Dust gets into a vehicle unit round a snap-in connector in its steel rear wall, and this part has to close the gap from inside. The connector's body is 21 x 13 mm and reaches 10 mm in from the wall. Its two side latches are 6 mm high, spread to 27.4 mm across at the wall and taper back to the body 8 mm in; they must stay free to spring. The wall is cut 21.4 x 13.4 mm for the body and 26.4 x 6.4 mm for the latches. A separate ring, 38 x 20 mm outside, will be stuck on this part's inner face to seal round the body over the rest of its length. From the connector's centre, the floor is 11.5 mm below and other connectors are 10.9 mm above, in soft foam that starts 9.55 mm up. We need 3,000 a year, for -30 to 60 °C.

The seal must press on the body but leave the latches alone. Soft foam does both, cut on a steel-rule die and stuck to the wall.

The window is 27.4 mm wide, the full spread of the latches at the wall, so the foam does not hold them in. It is only 10 mm high against a 13 mm body, so the foam is squeezed by 1.5 mm above and below and also steadies the connector against rattling. The pockets beside the latches stay open here; the ring behind closes them.

Thickness is 5 mm, half the body's inside length, which leaves the other half for the ring. The outline matches the ring at 38 x 20 mm. That leaves at least 5 mm of foam round the window, enough to cut cleanly and stick well, and keeps it clear of the floor and the connectors above. It presses 0.45 mm into the foam round those connectors, which both can take.

CAD program (CadQuery, mm):

```python
"""Radio cushion."""

import cadquery as cq

CUT_R = 1
RADIO_W = 21
RADIO_H = 13
WING_W = 6
WING_CUTOUT = (RADIO_W + 5.4, WING_W + 0.4)
RADIO_FOAM, RADIO_CUSHION, HUG = 5, (38, 20), 1.5  # thickness, outline, and the squeeze on the body above and below
RADIO_WINDOW = (WING_CUTOUT[0] + 1, RADIO_H - 2 * HUG)
window = RADIO_WINDOW

cushion = (
    cq.Workplane("XY")
    .rect(*RADIO_CUSHION)
    .rect(*window)
    .extrude(RADIO_FOAM)
    .edges("|Z")
    .fillet(CUT_R)
)

result = cushion
```
